Six microphones listen through the crown of a robot's cover. Each must hear only through its own hole, not the fan and speakers inside. Design what joins the microphone board to the cover's curved inner wall.

Datum: the board's centre and front face.
- The board is round, 52 mm across, with one flat 24 from the centre, and 1.6 thick. Its six 1 mm sound holes are evenly spaced on a 20 mm radius, and the flat lies midway between two of them.
- A 1 mm foam tape of the same outline, with 2.5 mm holes in line with the board's, seals its front.
- The wall lies 9 in front of the board's centre, about parallel there, and curves in toward the board all round. It has six 2.5 mm holes in line with the board's.

The board weighs 12 g, so load doesn't matter. The wall's shape comes with the cover's surface data. 200 a year.

The front must fit a free-curved wall and the back a flat board, with six separate air paths between. Printing makes that shape at 200 a year without a tool. I choose resin over filament because its walls come out airtight, and a leak between ducts would let in the fan.

The seat is a disc of 29 mm radius and, at its centre, about 8 mm thick: the 9 mm to the wall less the tape. Its front is cut to the wall's own surface, 0.2 mm short, for a bond that also seals round each hole. Six straight 2.5 mm ducts on a 20 mm radius continue the wall's holes.

Behind the flat a rim stands 3 mm high, enough for tape and board, 2.6 together. Its inside follows the board's outline with 0.3 mm of play. The flat side then allows only one way round, but doesn't by itself bring ducts and microphones into line. The play still lets the board turn by 3.7° and shift by 0.3 mm, which can put a 1 mm sound hole 1.6 mm off its duct and all but cover it. So tape and board must be pushed against the rim's flat side as they are stuck down. Each sound hole then lies about 0.3 mm off its duct's axis, where 0.75 mm is allowed.

CAD program (CadQuery, mm):

```python
"""Microphone seat.

The origin is the centre of the flat that carries the tape, 1 mm in front of the board's front face.
+z points to the wall, +y to the board's flat side.
"""

import math
import cadquery as cq

WALL = 4  # formed ABS shells
BASE_R = 274
BODY_Z = 256
SKIRT_STROKE = 10  # travel of the robot's bumper, a skirt below the cover
LEAN, FACE_Y, FACE_Z = 11, -195, 316  # lean of the glass, and its lowest point; its lower corners lie a stroke inside the skirt's circle
GLASS_W = 442
GLASS_L = 918
GLASS_FULL = 4.5
LEDGE = 2
MARGIN = 0.5
RIM_ROUND = 3.5
UP = cq.Vector(0, math.sin(math.radians(LEAN)), math.cos(math.radians(LEAN)))
FACE = cq.Plane(cq.Vector(0, FACE_Y, FACE_Z) + UP * (GLASS_L / 2), xDir=(1, 0, 0), normal=(0, -UP.z, UP.y))
FOOT_R, RIM_OUT = BASE_R - SKIRT_STROKE - WALL, MARGIN + RIM_ROUND  # the skirt stands proud of the shells by its stroke, so that it meets a wall or a leg first
RIM_LOW, RIM_TOP = (FACE.toWorldCoords((0, s * (GLASS_L / 2 + RIM_OUT), -LEDGE - WALL)) for s in (-1, 1))
CHIN_Y, CHIN_Z = (-FOOT_R, -247, -198, RIM_LOW.y), (BODY_Z, 289, 305, RIM_LOW.z)
SPINE_Y = (FOOT_R, 247, 98, 160, 100, -2, RIM_TOP.y)  # the back
SPINE_Z = (BODY_Z, 602, 1108, 1124, 1200, 1262, RIM_TOP.z)
HALF_WIDTH = (FOOT_R, 235, 235, 226, 227, GLASS_W / 2 + RIM_OUT)
SKEW = (0, 0.05, 0.09, -0.02, 0)  # shifts the widest line fore and aft
FULL_FRONT, FULL_BACK = (2, 2.3, 4, 4.3, GLASS_FULL), (2, 2, 3, 7.6, 5.1, GLASS_FULL)  # 2 is an ellipse
SEAM_RISE, SEAM_RUN = 1, 28  # both shells flare 2 degrees at their seam, for draft
TURNS = [math.pi * k / 40 for k in range(41)]
GLUE_GAP = 0.2
MIC_Y, MIC_RING, MIC_PORT_D = 36, 20, 2.5  # six microphones in the crown, each sealed to its own port
MIC_BOARD, MIC_SEAT = (26, 24), (29, 8, 3)  # radius and flat of the array; radius of its seat, depth under the wall, and rim


def bezier(values, t):
    n = len(values) - 1
    return sum(v * math.comb(n, k) * t**k * (1 - t) ** (n - k) for k, v in enumerate(values))


def across(turn, full):
    return math.copysign(math.sqrt(1 - abs(math.cos(turn)) ** full), math.sin(turn))


def body_point(t, turn):
    """A point of the room's wall: t runs from the foot to the rim, turn from the spine round to the chin."""
    yf, zf, yb, zb, half, skew, front, back = (bezier(rail, t) for rail in (CHIN_Y, CHIN_Z, SPINE_Y, SPINE_Z, HALF_WIDTH, SKEW, FULL_FRONT, FULL_BACK))
    aft = (1 + math.cos(turn)) / 2
    f = aft + skew * math.sin(turn) ** 2 / 2
    return cq.Vector(half * across(turn, front + (back - front) * aft), yf + (yb - yf) * f, zf + (zb - zf) * f)


def body_way(t, turn):
    return (body_point(t, turn + 0.001) - body_point(t, turn - 0.001)).normalized()


def body_normal(t, turn):
    return (body_point(t + 0.001, turn) - body_point(t - 0.001, turn)).cross(body_way(t, turn)).normalized()


def skin_end(turn):
    """Where the body ends and the rim's blend begins."""
    t, near = 0.95, turn
    for _ in range(20):
        gap, step = body_point(t, turn) - body_point(1, near), body_point(1, near + 0.001) - body_point(1, near - 0.001)
        near += 0.002 * gap.dot(step) / step.dot(step)
        t = 1 - (1 - t) * math.sqrt(RIM_ROUND * step.Length / gap.cross(step).Length)
    return t


SKIN_ENDS = {turn: skin_end(turn) for turn in TURNS}


def skin_point(f, turn, wall):
    t = f * SKIN_ENDS[turn]
    p = body_point(t, turn)
    flare = SEAM_RISE * (1 - math.tanh(p.y / SEAM_RUN)) * (1 - f**20)
    p = p + body_normal(t, turn) * (wall + flare)
    return p if f else cq.Vector(p.x, p.y, BODY_Z)


def rib(points):
    """Half a section, square to the middle plane at both ends."""
    points = [cq.Vector(p.x * (0 < k < len(points) - 1), p.y, p.z) for k, p in enumerate(points)]
    ways = [cq.Vector(points[1].x, 0, 0), cq.Vector(-points[-2].x, 0, 0)]
    return cq.Wire.assembleEdges([cq.Edge.makeSpline(points, ways, parameters=list(range(len(points))), scale=False)])


def half_skin(wall):
    """Half of the rear shell's surface, wall outside the body's room."""
    ribs = [rib([skin_point(k / 36, a, wall) for a in TURNS]) for k in range(37)]
    return cq.Workplane(obj=cq.Solid.makeLoft(ribs)).faces("%BSPLINE").val()


def mic_plane():
    """The flat of the microphones' seat, which leans with the crown."""
    spine = cq.Workplane(obj=half_skin(0)).edges(">Y").val()
    fore, aft = sorted((0.0, 1.0), key=lambda d: spine.positionAt(d).y)
    for _ in range(40):
        middle = (fore + aft) / 2
        if spine.positionAt(middle).y < MIC_Y:
            fore = middle
        else:
            aft = middle
    point, way = spine.positionAt(fore), spine.tangentAt(fore)
    normal = cq.Vector(0, -way.z / way.y, 1).normalized()
    return cq.Plane(point - normal * MIC_SEAT[1], xDir=(1, 0, 0), normal=normal)


radius, depth, rim = MIC_SEAT

# the inside of the crown, less the glue
half = half_skin(-GLUE_GAP)
skin = cq.Shell.makeShell([half, half.mirror("YZ")])
skin = skin.moved(mic_plane().location.inverse)

blank = cq.Workplane("XY", origin=(0, 0, -rim)).circle(radius).extrude(depth + rim + 1)
seat = cq.Workplane(obj=blank.val().split(skin)).solids("<Z")

# pocket for the board
board_r, board_flat = (size + 0.3 for size in MIC_BOARD)
corner = math.sqrt(board_r**2 - board_flat**2)
pocket = (
    cq.Workplane("XY")
    .moveTo(-corner, board_flat)
    .threePointArc((0, -board_r), (corner, board_flat))
    .close()
    .extrude(-rim)
)
ports = cq.Workplane("XY").polarArray(MIC_RING, 0, 360, 6).circle(MIC_PORT_D / 2).extrude(depth)

result = seat.cut(pocket).cut(ports)
```
